- The hinge barrel of a steel flap that closes the front of a mower head and opens by 60 degrees.
- Datum: the hinge axis, at the middle of the head.
- The head's side plates are 1,330 mm apart inside. A fixed 18 mm rod runs between them on the axis.
- Bought flanged bronze bushes run on the rod at both ends: 22 mm outside, 22 mm long, with a 2 mm flange.
- The flap, 4 mm sheet and 1,322 mm wide, is welded along the barrel.
- A hydraulic cylinder acts on the flap 570 mm to one side, with up to 4 kN.
- Grass, grit and stones strike it. The flap must not bind after welding.
- 250 a year.

The barrel needs a bore that clears the rod and enough wall for the bushes. Standard pipe of 26.9 × 3.2 mm in S355 does both. Its 20.5 mm bore leaves 1.25 mm round the 18 mm rod, so slight bending from the long weld doesn't make it rub.

I saw it to 1,324 mm. With a 2 mm bush flange at each end, that leaves 1 mm of play at each side plate.

Only the ends are machined: a 22 mm seat, 22 mm deep, which leaves 2.45 mm of wall. They are reamed after the flap is welded on, because the heat would distort seats cut earlier.

The cylinder sits near one end, so that bush takes about 94 percent of its force: 3.8 kN on 18 × 22 mm, or 9.5 MPa. Bronze bears that at this slow swing.

The part in build123d (millimetres):

```python
"""Flap tube."""

from build123d import *

SIDES = (-1, 1)
UP = Vector(0, 0, 1)
PIPE_WALL = 3.2
HEAD_IN = 665
FLAP_TUBE_D = 26.9
FLAP_TUBE_HALF, FLAP_BUSH = HEAD_IN - 3, (18, 22, 22)  # ISO 2795 bush: bore, outside, length


def bores(d, starts, way, depth):
    add([Solid.make_cylinder(d / 2, depth, Plane(at, z_dir=way)) for at in starts], mode=Mode.SUBTRACT)


def sawn(d, length, wall=0, tap=0, depth=0):
    """A length of tube or bar along z, about its middle; both ends may be tapped or reamed."""
    with BuildPart() as stock:
        with BuildSketch():
            Circle(d / 2)
            if wall:
                Circle(d / 2 - wall, mode=Mode.SUBTRACT)
        extrude(amount=length / 2, both=True)
        for s in SIDES if tap else ():
            bores(tap, [(0, 0, s * length / 2)], UP * -s, depth)
    return stock.part


result = sawn(FLAP_TUBE_D, 2 * FLAP_TUBE_HALF, PIPE_WALL, *FLAP_BUSH[1:])
```
